- Sets the preload of a pair of tapered roller bearings on a gearbox crank.
- The rear bearing's outer ring slides in a 35 mm bore. Its back is a flat face from 27 to 35 mm diameter, with a 0.6 mm rounded outer corner.
- Behind it, a 35 × 1.5 mm bore circlip takes the axial force.
- The gap between ring and circlip is about 1 mm and differs from unit to unit. It is gauged during assembly, and the piece must then fill it.
- Inserted by hand from the open end, before the circlip.
- Greased, no rotation.
- 10,000 a year, two in each gearbox.

Since the gap is only known once the bearings are in, the answer is a stock of plain rings in graded thicknesses, with 1 mm as the middle grade. The fitter gauges and picks; nothing is machined at assembly.

Spring steel strip is hard enough that the ring and circlip do not bed into it and lose the preload. Each shim is blanked, then ground to its grade, because rolled strip alone would not give the steps.

The outside is 34.7 mm, 0.15 mm a side smaller than the bore, so it drops in by hand yet stays central. The bore is 28 mm, just outside the inner edge of the bearing ring's back, which leaves 2.9 mm of contact inside that ring's rounded corner and keeps the shim clear of the turning parts. Tumbling removes burrs that would falsify the thickness.

The model, in OpenSCAD:

```openscad
// Crank shim.

$fn = 96;

eps = 0.01;

// ground in grades to preload the crank bearings
shim_d = 34.7;
shim_bore = 28;
shim_t = 1;

module ring(d, bore, thickness) {
    difference() {
        cylinder(d = d, h = thickness);
        translate([0, 0, -eps])
            cylinder(d = bore, h = thickness + 2 * eps);
    }
}

ring(shim_d, shim_bore, shim_t);
```
